An upright post on a roof seamer is held to a flat plate by a single M8 bolt near its lower end. The part wanted here goes between the two, round the bolt.

- The post is 19 mm wide, of aluminium, with a round end centred on the bolt.
- The plate is aluminium too, and ends in a lobe of 10 mm radius about the bolt.
- A countersunk screw head lies in the plate under the post, 28 mm above the bolt. It may stand up to 0.5 mm proud, and the post must not rest on it.
- The bolt clamps with about 10 kN.
- The post should stay close to the plate, no more than 3 mm away.
- Exposed to rain; 400 needed each year.

The post should bear only round its bolt, so a plain ring is enough. At 2 mm thick it holds the post 1.5 mm clear of a screw head that stands 0.5 mm proud, and stays within the 3 mm allowed.

The outside is 20 mm, the same as the plate's lobe, so the ring uses the full width of the joint. The 8.2 mm bore fits closely on the M8 bolt and keeps the ring centred. About 205 mm² of the post's face touches it, so 10 kN gives some 49 MPa, far below the yield of 6061-T6.

Using the same alloy as both neighbours avoids a galvanic pair in the wet. The ring is turned from bar with its edges broken by 0.3 mm.

The part in CadQuery (millimetres):

```python
"""Post spacer."""

import cadquery as cq

POST_HOLE = 8.2
POST_SPACER_D = 20
POST_SPACER_T = 2


def ring(d, bore_d, length, edge=0.3):
    """Plain ring with broken edges."""
    return (
        cq.Workplane("XY")
        .circle(d / 2)
        .circle(bore_d / 2)
        .extrude(length)
        .faces("<Z or >Z")
        .edges()
        .chamfer(edge)
    )


result = ring(POST_SPACER_D, POST_HOLE, POST_SPACER_T)
```
